Forty a year are needed of a removable cover for a hatch in an aluminium tube, 75 mm outside and 3 mm in the wall, that serves as the column of a camera positioner. The hatch is 208 mm tall and 58 mm wide measured straight across, a second one lies opposite, and behind each is a circuit board that a fitter must reach with one small hex key. With both hatches open the tube has lost more than half its wall, so the closed cover should give back stiffness; two screw heads of 9.5 mm stand on the tube 116 mm below the hatch's middle, 45° to either side.

A curved cover that lies on the tube's outside needs no frame, so I cut it from 2 mm 5052 sheet by laser and roll it to an inside radius of 37.5 mm. This alloy takes the rolling well.

The hatch spans 101° of the tube. I let the door wrap 150°, which laps the wall by about 16 mm on each side and still leaves 30° between the two doors. Its length of 220 mm laps the ends by 6 mm and stops about 1 mm short of the screw heads below.

Six M3 screws, three down each side at ±67°, go into threads in the tube wall. They tie both edges of the hatch together, so the sheet carries shear across the opening. The holes are 3.6 mm, to forgive a little error in the rolled shape, and the corners are rounded to 3 mm.

The model, in CadQuery:

```python
"""Service door. Opens one driver board with its plugs and its cable clamp; screwed on, it stiffens the column"""

import cadquery as cq

COLUMN_D = 75
DOOR_L, DOOR_T, DOOR_WRAP, DOOR_R, DOOR_HOLE_D = 220, 2, 150, 3, 3.6
DOOR_SCREWS = [(way * 67, z) for z in (-94, 0, 94) for way in (-1, 1)]  # angle and height

door = (
    cq.Workplane("XZ")
    .moveTo(COLUMN_D / 2 + DOOR_T / 2, 0)
    .rect(DOOR_T, DOOR_L)
    .revolve(DOOR_WRAP, (0, 0, 0), (0, 1, 0))
    .edges("%LINE and (not |Z)")
    .fillet(DOOR_R)
    .rotate((0, 0, 0), (0, 0, 1), -DOOR_WRAP / 2)
)

for angle, z in DOOR_SCREWS:
    hole = (
        cq.Workplane("YZ", origin=(COLUMN_D / 2, 0, z))
        .circle(DOOR_HOLE_D / 2)
        .extrude(2 * DOOR_T, both=True)
        .rotate((0, 0, 0), (0, 0, 1), angle)
    )
    door = door.cut(hole)

result = door
```
